- Seals a removable mist chamber against the flat floor of the tank above it; the joint sees mist, splashes and a slight fan pressure, but no standing liquid.
- Datum: the chamber's centre, in the plane of its upper edge.
- Chamber: wall outline 196 × 242, corners 14, wall 2.5, with a flange outside it, 230 wide in x and 276 in y.
- Eight round stops, 8 across, at (±108, ±55) and (±65, ±131) hold the gap at 3.6. The screws pass through them.
- Between the stops the plastic flange bows, and the gap may open to about 4.4.
- The chamber is taken off for descaling and refitted with the same seal.
- Disinfectant, room temperature.
- 1,000 a year.

The gap varies from 3.6 to 4.4, and the thin flange can't press hard. That calls for a thick, soft seal: closed-cell EPDM foam, 6 mm thick.

At the stops it is squeezed 40%, and where the flange bows still about 27%. A 4 mm sheet would be squeezed only 10% even at the stops.

The band is 7 wide. It starts at the wall's inner face, covers the 2.5 mm wall and runs 4.5 out onto the flange. A wider band would push back harder and bow the flange more.

Each stop gets an ear, 15 wide, with an 8.4 hole. The ears keep the gasket in place while the chamber is lifted, and the screws clamp through the stops, not the foam.

It is a flat outline with holes, so a steel-rule die cuts it in one stroke.

The model, in OpenSCAD:

```openscad
// Chamber gasket. Soft closed-cell EPDM foam: a thick, narrow band over the chamber's wall, which stays squeezed between the screws. It is drawn as cut.
// The chamber's centre lies at x = 0, y = 9, and its upper edge at z = 0, under the foam.

$fn = 96;

SIDES = [-1, 1];
MODULE_Y = 9;
PP_WALL = 2.5;
CHAMBER_X = 98;
CHAMBER_Y = 121;
CHAMBER_R = 14;
GASKET_T = 6;
GASKET_W = 7;
GASKET_EAR = 15;
GASKET_HOLE = 8.4;
CHAMBER_SIDE_SCREW = [108, 55];
CHAMBER_END_SCREW = [65, 131];
CHAMBER_SCREWS = [for (s = [CHAMBER_SIDE_SCREW, CHAMBER_END_SCREW], i = SIDES, j = SIDES) [i * s[0], j * s[1]]];

// A rounded rectangle.
module pad(half_x, half_y, radius) {
    offset(r = radius)
        square([2 * (half_x - radius), 2 * (half_y - radius)], center = true);
}

// The band's outer edge, with an ear round each of the chamber's stops.
module gasket_edge() {
    more = GASKET_W - PP_WALL;
    ear = GASKET_EAR / 2;
    ear_r = 7;
    root_r = 2;

    offset(r = -root_r) offset(delta = root_r) {
        pad(CHAMBER_X + more, CHAMBER_Y + more, CHAMBER_R + more);
        // Each bar crosses the whole band and ends in two opposite ears.
        for (i = SIDES) {
            translate([0, i * CHAMBER_SIDE_SCREW[1]])
                pad(CHAMBER_SIDE_SCREW[0] + ear, ear, ear_r);
            translate([i * CHAMBER_END_SCREW[0], 0])
                pad(ear, CHAMBER_END_SCREW[1] + ear, ear_r);
        }
    }
}

module gasket() {
    translate([0, MODULE_Y, 0])
        linear_extrude(GASKET_T)
            difference() {
                gasket_edge();
                pad(CHAMBER_X - PP_WALL, CHAMBER_Y - PP_WALL, CHAMBER_R - PP_WALL);
                for (p = CHAMBER_SCREWS)
                    translate(p) circle(d = GASKET_HOLE);
            }
}

gasket();
```
